Please design the front flange of a 1.2 kW servo motor. It bolts the motor to the machine and carries the front bearing. Distances run backward from the mounting face, angles counter-clockwise as seen from behind.

- Machine: 176 square, 230 over corners; spigot 114.3 +0/-0.025, 3 high; four 13.5 holes, 200 circle, at 45°.
- Bearing 80 × 18, from 9 to 27. A retainer ring (102 across, from 23.2) is drawn against its back by four M6 screws, 90 circle, at 45°, with 1 mm bonded seals under their heads.
- Shaft 40 mm from -4 on, with a 60 × 8 lip seal.
- Frame: end face at 18, register bore 156.06, an O-ring in its first 2.7 mm; M8 threads, 184 circle, at 30°, 120°, 210°, 300°; solid metal at 60° and 240° to jack against.
- Resin from 106 to 156 across starts at 24.5.

Loads: 3,080 N across, 1,120 N along, and up to 59 N m when the brake holds. Coolant mist. 4,000 a year.

The flange needs a true bearing seat, a spigot and a rear register in one stiff plate. A gravity die casting in A356 suits 4,000 a year; both sides are turned from 1 mm of stock.

The plate is 18 thick. Behind, it is hollowed between the bearing's boss (104) and the register (146) to a 10 mm floor, with eight 5 mm ribs. The register is 156.04, which leaves 0.02 of play in the frame, and ends at 24, short of the resin.

A 3 mm web stands between seal and bearing. The retainer's screw heads sink into 14.5 counterbores inside the spigot.

The frame screws' heads must lie below the mounting face. An M8 head with a 1.2 washer is 9.2 high, so the pockets are 10 deep. Their centres lie 8.3 from the edge, less than half their 18 mm width, so they open to the side. Two M8 threads at 60° and 240° jack the flange off the frame.

The part in CadQuery (millimetres):

```python
"""Flange."""

import math
import cadquery as cq

DRAFT = 1.5  # degrees, on castings
STOCK = 1.0
LEAD_IN = 0.5  # chamfer of the rear register and the bearing seat
EDGE_BREAK = 0.3  # chamfer of the cut edges that a hand meets
PILOT_PLAY = 0.08  # default of spigot(); the rear register takes REGISTER_PLAY instead
REGISTER_PLAY = 0.02
CLEARANCE = {3: 3.4, 4: 4.5, 6: 6.6, 8: 9.0}  # ISO 273 medium
SPIGOT_LENGTH = 6
FLANGE, FLANGE_CORNER_D, FLANGE_T, FLANGE_EDGE_R = 176, 230, 18, 4
HALF = FLANGE / 2
MOUNT_PCD, MOUNT_D = 200, 13.5  # for M12 bolts
SPIGOT_D = 114.29
SPIGOT_Z = -3
RECESS_D, RECESS_Z = 108, -2
TIE_PCD, TIE_ANGLE, TIE_M = 184, 30, 8  # frame screws
JACK_ANGLE, JACK_M = 60, 8
POCKET_W, POCKET_Z = 18, 10
POCKET_FLARE, SILL_BREAK_L = 0.5, 13  # a pocket's mouth is broken: its walls flare, and its sill is chamfered as far as the cutter reaches
RETAINER_PCD, RETAINER_M, RETAINER_BORE_D, RETAINER_SEAT_Z = 90, 6, 14.5, 6
SEAL_D, SEAL_W = 60, 8  # shaft seal 40 x 60 x 8
LEDGE_D = 56
FRONT_BOSS_D, FRONT_BOSS_Z, FLANGE_BACK_Z = 104, 23, FLANGE_T + SPIGOT_LENGTH
FRONT_PILOT_D, FLANGE_HOLLOW_D, FLANGE_FLOOR_Z = 156, 146, 10
FLANGE_RIBS, FLANGE_RIB_W, FLANGE_RIB_Z = 8, 5, 17
FRONT_BEARING_D, FRONT_BEARING_Z = 80, 9  # 6208-2RS
FRONT_SWELL = 0.06


def polar(r, degrees):
    return r * math.cos(math.radians(degrees)), r * math.sin(math.radians(degrees))


def circle_of(d, count, first=0):
    return [polar(d / 2, first + 360 * k / count) for k in range(count)]


MOUNT_HOLES = circle_of(MOUNT_PCD, 4, 45)
TIE_HOLES = circle_of(TIE_PCD, 4, TIE_ANGLE)
FREE_LOBES = circle_of(TIE_PCD, 4, JACK_ANGLE)
JACK_HOLES = FREE_LOBES[::2]
RETAINER_HOLES = circle_of(RETAINER_PCD, 4, 45)


def lean(depth, degrees=DRAFT):
    """What a drafted wall loses over that depth."""
    return depth * math.tan(math.radians(degrees))


def turned(points):
    """A solid turned about z, from corners (diameter, z)."""
    return (
        cq.Workplane("XZ")
        .polyline([(d / 2, z) for d, z in points])
        .close()
        .revolve(360, (0, 0, 0), (0, 1, 0))
    )


def bore(points):
    """The room inside a bore's contour."""
    return turned([(0, points[0][1]), *points, (0, points[-1][1])])


def outside(points, reach=300):
    """All that lies outside a turned contour."""
    return turned([*points, (reach, points[-1][1]), (reach, points[0][1])])


def rounds(d, z0, z1, at=((0, 0),), d1=None):
    """Cylinders from z0 to z1; cones, if they end in d1."""
    tool = bore([(d, z0), (d1 or d, z1)]).solids().val()
    return cq.Workplane("XY").pushPoints(list(at)).eachpoint(lambda loc: tool.moved(loc))


def spigot(d, z, way, length=SPIGOT_LENGTH, play=PILOT_PLAY):
    """Contour of a register that stands on the face z, from its tip to its root."""
    d, tip = d - play, z + way * length
    return [(d - 2 * LEAD_IN, tip), (d, tip - way * LEAD_IN), (d, z)]


def flange_outline(inset):
    return (
        cq.Sketch()
        .rect(FLANGE - 2 * inset, FLANGE - 2 * inset)
        .circle(FLANGE_CORNER_D / 2 - inset, mode="i")
        .vertices()
        .fillet(FLANGE_EDGE_R)
        .reset()
    )


def flange_casting():
    s, steep = STOCK, 3
    top, web = FLANGE_BACK_Z + s, FRONT_BEARING_Z + s
    seat, hole = FRONT_BEARING_D - 2 * s, LEDGE_D - 2 * s
    slope = 2 * lean(top - FLANGE_FLOOR_Z, steep)
    hollow = (
        turned([(FRONT_BOSS_D, top), (FRONT_BOSS_D + slope, FLANGE_FLOOR_Z), (FLANGE_HOLLOW_D - slope, FLANGE_FLOOR_Z), (FLANGE_HOLLOW_D, top)])
        .faces("<Z")
        .edges()
        .fillet(3)
    )
    ribs = (
        cq.Workplane("XY", origin=(0, 0, FLANGE_FLOOR_Z - s))
        .polarArray((FRONT_BOSS_D + FLANGE_HOLLOW_D) / 4, 0, 360, FLANGE_RIBS)
        .rect((FLANGE_HOLLOW_D - FRONT_BOSS_D) / 2 + 4, FLANGE_RIB_W)
        .extrude(FLANGE_RIB_Z - FLANGE_FLOOR_Z + s, taper=steep)
    )
    return (
        cq.Workplane("XY", origin=(0, 0, -s))
        .placeSketch(
            flange_outline(-lean(s)),
            flange_outline(lean(FLANGE_T + s)).moved(cq.Location(cq.Vector(0, 0, FLANGE_T + 2 * s))),
        )
        .loft(ruled=True)
        .union(rounds(SPIGOT_D + 3 * s, -s, SPIGOT_Z - s, d1=SPIGOT_D + 2 * s))
        .union(rounds(FRONT_PILOT_D + 3 * s, FLANGE_T + s, top, d1=FRONT_PILOT_D + 2 * s))
        .cut(hollow)
        .union(ribs)
        .cut(bore([(seat, top), (seat - 2 * lean(top - web, 2), web), (hole, web), (hole - s, -s), (hole, SPIGOT_Z - s)]))
    )


FLANGE_FRONT = [(SPIGOT_D - 1.6, SPIGOT_Z), (SPIGOT_D, SPIGOT_Z + 0.8), (SPIGOT_D, 0)]
FLANGE_BACK = spigot(FRONT_PILOT_D + FRONT_SWELL, FLANGE_T, 1, play=REGISTER_PLAY)
SEAL_BORE = [(RECESS_D + 1, SPIGOT_Z), (RECESS_D, RECESS_Z), (SEAL_D + 0.6, RECESS_Z), (SEAL_D, RECESS_Z + 0.6), (SEAL_D, RECESS_Z + SEAL_W)]
FRONT_SEAT = [(FRONT_BOSS_D + 4, FLANGE_BACK_Z), (FRONT_BOSS_D + 4, FRONT_BOSS_Z), (FRONT_BEARING_D + 2 * LEAD_IN, FRONT_BOSS_Z),
              (FRONT_BEARING_D, FRONT_BOSS_Z - LEAD_IN), (FRONT_BEARING_D, FRONT_BEARING_Z), (LEDGE_D, FRONT_BEARING_Z), (LEDGE_D, SPIGOT_Z)]
POCKET_WAYS = [90 * k for k in range(4)]  # each pocket opens to its edge


def screw_pocket(wider=0.0):
    """Outline of the first pocket."""
    x, y = TIE_HOLES[0]
    return cq.Workplane("XY", origin=(x + POCKET_W / 2, y, 0)).slot2D(2 * POCKET_W + 2 * wider, POCKET_W + 2 * wider)


def rim_break(z, way):
    """All that lies outside the chamfer round the face z."""
    plane = cq.Plane(origin=(0, 0, z), xDir=(1, 0, 0), normal=(0, 0, way))
    inside = cq.Workplane(plane).placeSketch(flange_outline(lean(z) + EDGE_BREAK)).extrude(1, taper=-45)
    return cq.Workplane(plane).circle(FLANGE_CORNER_D / 2 + 5).extrude(1).cut(inside)


def pocket_mouth():
    """What is taken off the edges where the first pocket opens to the rim."""
    y, sill = TIE_HOLES[0][1], HALF - lean(POCKET_Z)
    flare = (
        cq.Workplane("XY")
        .polyline([(HALF - POCKET_FLARE + out, y + s * (POCKET_W / 2 + out)) for s, out in ((-1, 0), (-1, 1), (1, 1), (1, 0))])
        .close()
        .extrude(POCKET_Z)
    )
    sill_break = (
        cq.Workplane("XZ", origin=(sill, y, POCKET_Z))
        .polygon(4, 2 * EDGE_BREAK)
        .extrude(SILL_BREAK_L / 2, both=True)
    )
    return flare.union(sill_break)


part = flange_casting().intersect(rounds(300, SPIGOT_Z, FLANGE_BACK_Z))
for tool in (outside(FLANGE_FRONT), outside(FLANGE_BACK), bore(SEAL_BORE), bore(FRONT_SEAT)):
    part = part.cut(tool)
for z, way in ((0, 1), (FLANGE_T, -1)):
    part = part.cut(rim_break(z, way))
for tool in (screw_pocket().extrude(POCKET_Z), screw_pocket(EDGE_BREAK).extrude(EDGE_BREAK, taper=45), pocket_mouth()):
    for way in POCKET_WAYS:
        part = part.cut(tool.rotate((0, 0, 0), (0, 0, 1), way))
part = (
    part.cut(rounds(MOUNT_D, 0, FLANGE_T, MOUNT_HOLES))
    .cut(rounds(CLEARANCE[TIE_M], 0, FLANGE_T, TIE_HOLES))
    .cut(rounds(JACK_M, 0, FLANGE_T, JACK_HOLES))
    .cut(rounds(CLEARANCE[RETAINER_M], RECESS_Z, FRONT_BOSS_Z, RETAINER_HOLES))
    .cut(rounds(RETAINER_BORE_D, RECESS_Z, RETAINER_SEAT_Z, RETAINER_HOLES))
)
for d, z, way, at in ((MOUNT_D, 0, 1, MOUNT_HOLES), (MOUNT_D, FLANGE_T, -1, MOUNT_HOLES), (RETAINER_BORE_D, RECESS_Z, 1, RETAINER_HOLES)):
    part = part.cut(rounds(d + 2 * EDGE_BREAK, z, z + way * EDGE_BREAK, at, d1=d))

result = part
```
